Each of the two weight dials on a balance shows its setting on a counter wheel near the screen. A toothed belt links the dial's shaft to the counter, and this part drives the belt.

The belt is a GT2 type with 2 mm pitch, 6 mm wide. The counter has 20 teeth and must turn exactly with the dial. Take the counter's mounting face as datum: the belt runs from 0.25 to 6.25 mm in front of it. At the counter the belt is held on both sides, but nothing at the dial's end keeps it from creeping rearward.

The dial's shaft is 5.95 mm thick with a flat 1.5 mm from its axis. It is free from 12 mm in front of the datum to 16 mm behind. The only torque is the counter's friction. The belt goes on last, from the front. 4,000 a year.

One-to-one drive means 20 teeth, as on the counter, and an outside diameter of 12.2 mm. The load is tiny, so I mould it in acetal.

A flange 16 mm across and 1.5 mm thick at the rear stops the belt from creeping. The front has none: the belt slips on from there, and the counter keeps it from moving forward. With one flange the pulley also draws straight out of its mould. The toothed part is 7 mm long for the 6 mm belt, and the whole pulley 8.5 mm.

The bore is D-shaped, so the shaft's flat turns the pulley and no screw is needed. It is moulded slightly small and tapered, then broached to 5.87 mm. That is 0.08 mm under the shaft, a push fit that also holds the pulley in place along it.

CAD program (CadQuery, mm):

```python
"""Drive pulley.

z = 0 is the flange's rear face, 1.5 mm behind the counter's mounting face; z points to the front.
"""

import math

import cadquery as cq

SHAFT_D = 5.95
SHAFT_FLAT = 1.5
PULLEY_TEETH = 20


def d_bore(length):
    """Push fit on a 6 mm shaft with a flat."""
    r = SHAFT_D / 2 - 0.04
    x = math.sqrt(r**2 - SHAFT_FLAT**2)
    return (
        cq.Workplane("XY")
        .moveTo(-x, SHAFT_FLAT)
        .threePointArc((0, -r), (x, SHAFT_FLAT))
        .close()
        .extrude(length, both=True)
    )


PULLEY_R = 6.11
DRIVE_L = 8.5
FLANGE_R = 8
FLANGE_T = 1.5


def pulley_moulding():
    grooves = (
        cq.Workplane("XY")
        .polarArray(PULLEY_R - 0.15, 0, 360, PULLEY_TEETH)
        .circle(0.6)
        .extrude(DRIVE_L)
    )
    flange = cq.Workplane("XY").circle(FLANGE_R).extrude(FLANGE_T)
    return cq.Workplane("XY").circle(PULLEY_R).extrude(DRIVE_L).cut(grooves).union(flange)


result = pulley_moulding().cut(d_bore(40))
```
